- Lower half of a cat toy car's body. Datum: floor under the car's middle, x to the tail, z up; mm.
- Upper shell: joint at z 23.7. Shared side outline R22 about x ±15, width 40. Its tongue hangs 0.9 below the joint, 0.85 under the skin.
- Four 2 x 8 screws from below at (-21.1, ±8.2) and (31, ±9). Heads Ø3.8 seat at z 21.7; upper bosses Ø4.2 end at z 23.2.
- Side panels: end radius 13.2 about x ±15, backs at y ±18.4. Tabs 4 wide, at both ends on the joint and at the bottom at x -10, pass through the shell's rim and hook behind it.
- Gearbox: front x -8.9, underside z 7 and 17.4 wide there, rear end R7.95 about (19, z 19).
- Cell: 7 x 20 x 27, upright, centred at (-13.7, 1.6).
- Nose fork, from below: R8.6, 7.5 wide, about (-29, z 6.5); boss Ø4.2 up to z 19.6. It pushes up with 40 N.
- Sensor board with foot: 21 x 2.2, lower edge z 22.7, rear face x -25.5.
- Port board: inner face y -12.1; plugs push it inward at x -19.
- Indoor dust; 200,000 a year.

The shell has to locate many pieces that all go in along z, so one straight-pull ABS moulding parted at the joint can carry every seat. The wall is 1.6 mm.

At the joint a 0.75 mm outer lip remains, 1 mm deep, which leaves the tongue 0.1 mm of play. The screw towers are 6.4 mm at the tip with 4.3 mm bores, so the 3.8 mm heads pass. A 1.5 mm floor takes the clamping.

The fork's pocket follows the fork with 0.1 mm of play and walls of about 1.15 mm, so the 40 N goes into a hood, and a screw through its top only has to hold the fork in. Drafted ribs stand round the cell and under the gearbox, and two curved ones cradle its round end. The sensor board's guides rise above the joint to hold it upright.

The belly is flat at z 4.6, and two pegs reach down to z 1.

The model, in FreeCAD:

```python
"""Lower shell."""

import math

import FreeCAD as App
import Part
from FreeCAD import Vector

DRAFT = 0.6  # degrees, on ribs, bosses and pockets
SLOPE = math.tan(math.radians(DRAFT))
FIT = 0.1
BODY_R, BODY_END, BODY_SIDE = 22, 15, 20  # end radius, x of the end centres, half width
SEAM, BELLY = 23.7, 4.6
CROWN_R, SHOULDER_R = 43, 20
WALL = 1.6
TONGUE = 0.75
TONGUE_HIGH = 0.9
PEG_X, PEG_Y, PEG_TIP, PEG_D, PEG_TIP_D = -17.5, 12.5, 1, 4.4, 2.2
CLEAR_D = 2.2
BOSS_D = 4.2
SHELL_SCREWS = [(x, side * y) for x, y in ((-21.1, 8.2), (31, 9)) for side in (-1, 1)]
SHELL_SEAT = SEAM - 2
TOWER_D = 6.4
TOWER_BORE = 4.3
SPIGOT = 0.5
PANEL_R, PANEL_T = 13.3, 1.6
PANEL_BACK = BODY_SIDE - PANEL_T
LIP_R, LIP_BACK = 12.4, 17.1  # the shells' seat for a panel
TABS = [(-BODY_END, 180), (BODY_END, 0), (-10, 90), (BODY_END, 90), (-10, 270)]  # x of the foot, and direction
TAB_WIDE = 4
AXLE_X, TYRE_R = 19, 19
NOSE_X = -29
NOSE_R = 6.5
FORK_R = 8.6
FORK_HALF = 3.75
FORK_TOP = 19.6
WELL_T = 1.25
MODULE = 0.4
SHIFT = 0.4
STAGES = [(9, 27), (10, 28), (10, 30)]
CENTRES = [MODULE * ((small + large) / 2 + SHIFT) for small, large in STAGES]
MOTOR_Y, FIRST_ANGLE, SECOND_ANGLE = 5.65, 141, 196  # the motors' offset from the axle's height, and the angles between the gears; they fix the gearbox's front and underside
SECOND = App.Rotation(Vector(0, 0, 1), SECOND_ANGLE).multVec(Vector(CENTRES[2], 0, 0))
FIRST = SECOND + App.Rotation(Vector(0, 0, 1), FIRST_ANGLE).multVec(Vector(CENTRES[1], 0, 0))
MOTOR_ANGLE = 180 - math.degrees(math.asin((MOTOR_Y - FIRST.y) / CENTRES[0]))
MOTOR_X = FIRST.x + CENTRES[0] * math.cos(math.radians(MOTOR_ANGLE))
CAN_D = 12
CAN_FLAT = 10
FRAME_HALF = 8.7
BOX_WALL = 1.15
CHAMBER_R = MODULE * (STAGES[2][1] / 2 + 2)  # room round the last wheel
BOX_R = CHAMBER_R + BOX_WALL
BLOCK_X, BLOCK_Y = CAN_D / 2 + 1.35, MOTOR_Y + CAN_FLAT / 2 + 1.35
BOARD_T = 1
PORT_X = -16
PORT_BACK = 12.1
USB_X = -19
SENSOR_BACK, SENSOR_Z, SENSOR_WIDE, SENSOR_HIGH = -25.5, 29.7, 21, 14
HOLDER_T = 1.2
CELL_X, CELL_Y, CELL_T, CELL_WIDE, CELL_LONG = -13.7, 1.6, 7, 20, 27  # lithium polymer cell 702025, 2 longer with its protection board
TAPE_T = 1
FLOOR = BELLY + WALL


def rib(x0, x1, y0, y1, tip, root, slope=SLOPE):
    """A drafted block along z, with these sizes at its tip."""
    high = abs(tip - root)
    grow = slope * high
    a, b = abs(x1 - x0) / 2, abs(y1 - y0) / 2
    block = Part.makeWedge(-a - grow, 0, -b - grow, -b, -a, a + grow, high, b + grow, b, a)
    # the wedge narrows along its y axis
    turn = App.Rotation(Vector(1, 0, 0), 90 if tip > root else -90)
    place = App.Placement(Vector((x0 + x1) / 2, (y0 + y1) / 2, root), turn)
    return block.transformed(place.toMatrix())


def boss(x, y, d, tip, root):
    """A drafted post or core pin along z, with this diameter at its tip."""
    high = abs(tip - root)
    return Part.makeCone(d / 2 + SLOPE * high, d / 2, high, Vector(x, y, root), Vector(0, 0, tip - root))


def bore(x, y, d, mouth, floor, lead=0.3):
    """A straight hole down along z with a lead-in at its mouth."""
    outline = [(0, mouth), (d / 2 + lead, mouth), (d / 2, mouth - lead), (d / 2, floor), (0, floor), (0, mouth)]
    profile = Part.Face(Part.makePolygon([Vector(x + r, y, z) for r, z in outline]))
    return profile.revolve(Vector(x, y, 0), Vector(0, 0, 1), 360)


def crown(depth, side):
    """Five points (radius, y) on half of the body's section, at a depth under the skin and out to y = side: apex, crown, tangent point, shoulder, end."""
    low, arm = BODY_R - CROWN_R, CROWN_R - SHOULDER_R
    reach = math.hypot(BODY_SIDE, PANEL_R - low)
    meet = math.atan2(BODY_SIDE, PANEL_R - low) - math.acos((arm**2 + reach**2 - SHOULDER_R**2) / (2 * arm * reach))
    r, y = low + arm * math.cos(meet), arm * math.sin(meet)
    end = math.asin((side - y) / (SHOULDER_R - depth))
    top = [Vector(low + (CROWN_R - depth) * math.cos(a), (CROWN_R - depth) * math.sin(a), 0) for a in (0, meet / 2, meet)]
    return top + [Vector(r + (SHOULDER_R - depth) * math.cos(a), y + (SHOULDER_R - depth) * math.sin(a), 0) for a in ((meet + end) / 2, end)]


def half_section(depth, side):
    apex, _, meet, shoulder, end = crown(depth, side)
    flip = lambda p: Vector(p.x, -p.y, 0)
    edges = [
        Part.Arc(flip(meet), apex, meet).toShape(),
        Part.Arc(meet, shoulder, end).toShape(),
        *Part.makePolygon([end, Vector(0, side, 0), Vector(0, -side, 0), flip(end)]).Edges,
        Part.Arc(flip(end), flip(shoulder), flip(meet)).toShape(),
    ]
    return Part.Face(Part.Wire(edges))


def skin(depth=0.0, side=None):
    """The whole body as a solid, or what lies deeper than depth in it."""
    section = half_section(depth, side or BODY_SIDE - 1.3 * depth)
    parts = []
    for x, turn in ((BODY_END, -90), (-BODY_END, 90)):
        end = App.Placement(Vector(x, 0, SEAM), App.Rotation(Vector(0, 1, 0), turn))
        face = section.transformed(end.toMatrix())
        parts.append(face.revolve(end.Base, Vector(0, 1, 0), 180))
        parts.append(face.extrude(Vector(-2 * x, 0, 0)))
    body = parts[0].multiFuse(parts[1:]).removeSplitter()
    return body.common(Part.makeBox(200, 200, 100, Vector(-100, -100, BELLY + depth)))


def seam_band(outer, inner, high):
    """A strip that hangs from the seam round nose and rear, between two depths under the skin."""
    strips = []
    for x, turn in ((BODY_END, 0), (-BODY_END, 180)):
        end = App.Placement(Vector(x, 0, SEAM), App.Rotation(Vector(0, 0, 1), turn)).toMatrix()
        down = Vector(0, 0, -high)
        whole = half_section(outer, LIP_BACK - 0.6).transformed(end).extrude(down)
        core = half_section(inner, LIP_BACK - 0.6).transformed(end).extrude(down)
        strips.append(whole.cut(core))
    return strips


def stadium(radius, y0, y1):
    """The panels' outline at this radius, from y0 to y1."""
    low, high = SEAM - radius, SEAM + radius
    a, b = Vector(-BODY_END, y0, high), Vector(BODY_END, y0, high)
    c, d = Vector(BODY_END, y0, low), Vector(-BODY_END, y0, low)
    outline = Part.Wire([
        Part.LineSegment(a, b).toShape(),
        Part.Arc(b, Vector(BODY_END + radius, y0, SEAM), c).toShape(),
        Part.LineSegment(c, d).toShape(),
        Part.Arc(d, Vector(-BODY_END - radius, y0, SEAM), a).toShape(),
    ])
    return Part.Face(outline).extrude(Vector(0, y1 - y0, 0))


def between_flanks(y, slope):
    """All between two drafted sides that stand at y at the panels' top and bottom, and lean out toward the seam."""
    side = [(y + slope * (PANEL_R - abs(up)), SEAM + up) for up in (-25, 0, 25)]
    points = [Vector(-40, a, z) for a, z in side + [(-a, z) for a, z in reversed(side)]]
    return Part.Face(Part.makePolygon(points + points[:1])).extrude(Vector(80, 0, 0))


def hull():
    """Both shells' common wall, with the seats and notches for the panels."""
    shell = skin()
    shell = shell.cut(skin(WALL, LIP_BACK + 0.3).common(between_flanks(LIP_BACK, SLOPE)))
    shell = shell.cut(stadium(LIP_R, -30, 30))
    shell = shell.cut(stadium(PANEL_R, -30, 30).cut(between_flanks(PANEL_BACK - FIT, -SLOPE)))
    deep, wide = BODY_SIDE - 1, TAB_WIDE + 0.6
    outline = stadium(PANEL_R, -deep, deep)
    for x, way in TABS:
        notch = Part.makeBox(PANEL_R + 1, 2 * deep, wide, Vector(0, -deep, -wide / 2))
        foot = App.Placement(Vector(x, 0, SEAM), App.Rotation(Vector(0, -1, 0), way))
        shell = shell.cut(notch.transformed(foot.toMatrix()).common(outline))
    return shell.removeSplitter()


def mudguard(radius, half, corner):
    """The upper half of a wheel-shaped solid about the nose axle, continued straight down."""
    lean = math.atan(0.15 / radius)
    x = radius - corner  # centre of the rounded corner
    y = half - x * math.tan(lean) - corner / math.cos(lean)
    arc = [(x + corner * math.cos(a), y + corner * math.sin(a)) for a in (0, (math.pi / 2 - lean) / 2, math.pi / 2 - lean)]
    end, middle, start = [Vector(NOSE_X + px, py, NOSE_R) for px, py in arc]
    flip = lambda p: Vector(p.x, -p.y, p.z)
    foot = Vector(NOSE_X, half, NOSE_R)
    section = Part.Face(Part.Wire([
        Part.LineSegment(flip(foot), flip(start)).toShape(),
        Part.Arc(flip(start), flip(middle), flip(end)).toShape(),
        Part.LineSegment(flip(end), end).toShape(),
        Part.Arc(end, middle, start).toShape(),
        Part.LineSegment(start, foot).toShape(),
        Part.LineSegment(foot, flip(foot)).toShape(),
    ]))
    axle = Vector(NOSE_X, 0, NOSE_R)
    guard = section.revolve(axle, Vector(0, -1, 0), 180)
    front = section.rotated(axle, Vector(0, 0, 1), 180)
    down = Vector(0, 0, -NOSE_R)
    return guard.multiFuse([section.extrude(down), front.extrude(down)]).removeSplitter()


def fork_seat():
    """The pocket that the nose fork keys into."""
    return [mudguard(FORK_R + FIT, FORK_HALF + FIT, 3.3), boss(NOSE_X, 0, BOSS_D + 2 * FIT, FORK_TOP, NOSE_R + 5)]


def screw_tunnels():
    return [boss(x, y, TOWER_BORE, SHELL_SEAT, 0) for x, y in SHELL_SCREWS]


def belly_peg(x, y):
    peg = Part.makeCone(PEG_TIP_D / 2, PEG_D / 2, FLOOR - 0.4 - PEG_TIP, Vector(x, y, PEG_TIP))
    tip = [e for e in peg.Edges if e.BoundBox.ZMax < PEG_TIP + 0.1]
    return peg.makeFillet(PEG_TIP_D / 2, tip)


cell_front, cell_back = CELL_X - CELL_T / 2, CELL_X + CELL_T / 2
cell_left, cell_right = CELL_Y - CELL_WIDE / 2, CELL_Y + CELL_WIDE / 2
box_front, box_low = AXLE_X + MOTOR_X - BLOCK_X, TYRE_R - BLOCK_Y
sensor_low, sensor_front = SENSOR_Z - SENSOR_HIGH / 2, SENSOR_BACK - BOARD_T - HOLDER_T

# under the gearbox's round end
gearbox_end = Part.makeCylinder(BOX_R, 20, Vector(AXLE_X, -10, TYRE_R), Vector(0, 1, 0))
cradles = [rib(AXLE_X + 1.6, AXLE_X + BOX_R + 1, y - 0.5, y + 0.5, TYRE_R - 3, BELLY).cut(gearbox_end) for y in (-3, 3)]

parts = [boss(x, y, TOWER_D, SEAM, BELLY) for x, y in SHELL_SCREWS]
parts += [mudguard(FORK_R + WELL_T, FORK_HALF + WELL_T, 4.3), boss(NOSE_X, 0, BOSS_D + 2.3, FORK_TOP + WELL_T, NOSE_R + 5)]
parts += cradles
parts += [
    rib(cell_front - TAPE_T - 1.1, cell_front - TAPE_T - 0.1, -6.5, 6.5, SEAM - 1, BELLY),  # the cell is stuck to this wall
    rib(NOSE_X + FORK_R + 0.6, cell_front - TAPE_T - 0.5, -6, 6, FLOOR + 4, BELLY),
    rib(cell_back + 0.15, box_front - 0.1, cell_left - 1, cell_right + 1, FLOOR + 4, BELLY),
    rib(cell_front - 2, box_front - 0.4, cell_right + 0.3, cell_right + 1.3, FLOOR + 6, BELLY),
    rib(cell_front - 2, box_front - 0.4, cell_left - 1.5, cell_left - 0.4, SEAM, BELLY),
    rib(USB_X - 0.6, USB_X + 0.6, 0.2 - PORT_BACK, 1.6 - PORT_BACK, SEAM, BELLY),
]
for side in (-1, 1):
    parts += [
        rib(box_front - 0.5, box_front + 12, side * 2.5, side * 3.5, box_low, BELLY),
        rib(box_front - 0.5, box_front + 12, side * (FRAME_HALF + 0.1), side * (FRAME_HALF + 1.1), box_low + 1.4, BELLY),
        rib(sensor_front - 1.2, SENSOR_BACK + 2.6, side * (SENSOR_WIDE / 2 - 1), side * (SENSOR_WIDE / 2 + 1.2), SEAM, BELLY),
    ]
inside = parts[0].multiFuse(parts[1:]).removeSplitter().common(skin(0.6))

# the sensor board slides into these
guides = [rib(sensor_front - 1.15, SENSOR_BACK + 1.15, side * (SENSOR_WIDE / 2 - 0.9), side * (SENSOR_WIDE / 2 + 1.15), SENSOR_Z - 1, SEAM) for side in (-1, 1)]
guides.append(rib(PORT_X - 2.2, PORT_X + 2.2, cell_left - 1.4, cell_left - 0.5, FLOOR + CELL_LONG, SEAM))  # keeps the port board's screws from the cell

shell = hull().common(Part.makeBox(200, 200, 100, Vector(-100, -100, SEAM - 100)))
shell = shell.cut(seam_band(WALL - TONGUE - FIT, WALL + 0.4, TONGUE_HIGH + 0.1))
pegs = [belly_peg(PEG_X, -PEG_Y), belly_peg(PEG_X, PEG_Y)]
shell = shell.multiFuse([inside] + guides + pegs).removeSplitter()
shell = shell.cut(rib(sensor_front - FIT, SENSOR_BACK + FIT, -SENSOR_WIDE / 2 - FIT, SENSOR_WIDE / 2 + FIT, sensor_low, SENSOR_Z))
# lead-in of that slot
lead_slope = math.tan(math.radians(30))
room = FIT + 0.4 - 0.8 * lead_slope
shell = shell.cut(rib(sensor_front - room, SENSOR_BACK + room, -SENSOR_WIDE / 2 - room, SENSOR_WIDE / 2 + room, SENSOR_Z - 1.8, SENSOR_Z - 1, lead_slope))
for tool in fork_seat():
    shell = shell.cut(tool)
shell = shell.cut(screw_tunnels())
shell = shell.cut([bore(x, y, BOSS_D + 2 * FIT, SEAM, SEAM - SPIGOT, 0.3) for x, y in SHELL_SCREWS])
shell = shell.cut([bore(x, y, CLEAR_D, SEAM - SPIGOT, SHELL_SEAT, 0.1) for x, y in SHELL_SCREWS])
shell = shell.cut(bore(NOSE_X, 0, CLEAR_D, FORK_TOP + WELL_T, FORK_TOP, 0.1))

result = shell.removeSplitter()
Part.show(result)
```
